- On a rotating plate, hoses wind round upright posts. This piece caps a post and stops the hoses slipping off its end.
- Post: 10 mm across, ending in a flat shoulder with an M8 stud. The stud is 11 mm long and also takes a dome nut, 13 mm across flats and 6.4 mm deep in its hexagon.
- Hoses: up to 11 mm thick, three side by side, lying on one side of the post. That side differs from post to post, and is set at assembly.
- Reach wanted: about 30 mm beyond the post's surface on the hose side, and as little as possible on the other.
- Load: a hose pushes against the rim with 50 N.
- Edges must not cut the hoses.
- 400 a year; outdoor sites.

Reach is wanted on one side only, and the side changes. A round disc with its hole off centre does that: it is turned to suit and held by the nut. With 44 mm across and the hole 12.5 off centre, it reaches 34.5 mm from the post's axis, or 29.5 beyond its surface. On the far side it stands out only 4.5. A centred disc with the same reach would be 69 mm across.

I turn it from 6061 bar and drill the 8.2 mm hole in a second step. At 3 mm thick, 50 N at the rim acts 28 mm from the nut, on a chord of 42 mm: 1400/63 = 22 MPa. That leaves 8 mm of stud, enough to fill the nut's hexagon. The rim's top edge has a 0.5 mm chamfer, and tumbling takes the sharpness off the edge toward the hoses before anodising.

The model, in build123d:

```python
"""Post disc."""

from build123d import *

ZP = (0, 0, 1)
DISC_OUT = 44
DISC_T = 3
DISC_OFFSET = 12.5


def toward(point, way):
    """Where a screw's head bears when it goes in along way."""
    return Plane(point, z_dir=-Vector(way)).location


def holes(points, way, d, depth):
    with Locations(*(toward(p, way) for p in points)):
        Cylinder(d / 2, depth, align=(Align.CENTER, Align.CENTER, Align.MAX), mode=Mode.SUBTRACT)


def outline(corners):
    """A sketch through corners (x, y) or (x, y, radius)."""
    with BuildSketch() as sketch:
        with BuildLine():
            Polyline(*(c[:2] for c in corners), close=True)
        make_face()
        for corner in corners:
            if len(corner) > 2:
                fillet(sketch.vertices().sort_by_distance((*corner[:2], 0))[0], corner[2])
    return sketch.sketch


def turned(profile):
    """The half section (radius, z) revolved about z."""
    revolve(Plane.XZ * outline(profile), Axis.Z)


r = DISC_OUT / 2
with BuildPart() as disc:
    turned([(0, 0), (r, 0), (r, DISC_T - 0.5), (r - 0.5, DISC_T), (0, DISC_T)])
    holes([(-DISC_OFFSET, 0, 0)], ZP, 8.2, DISC_T)

result = disc.part
```
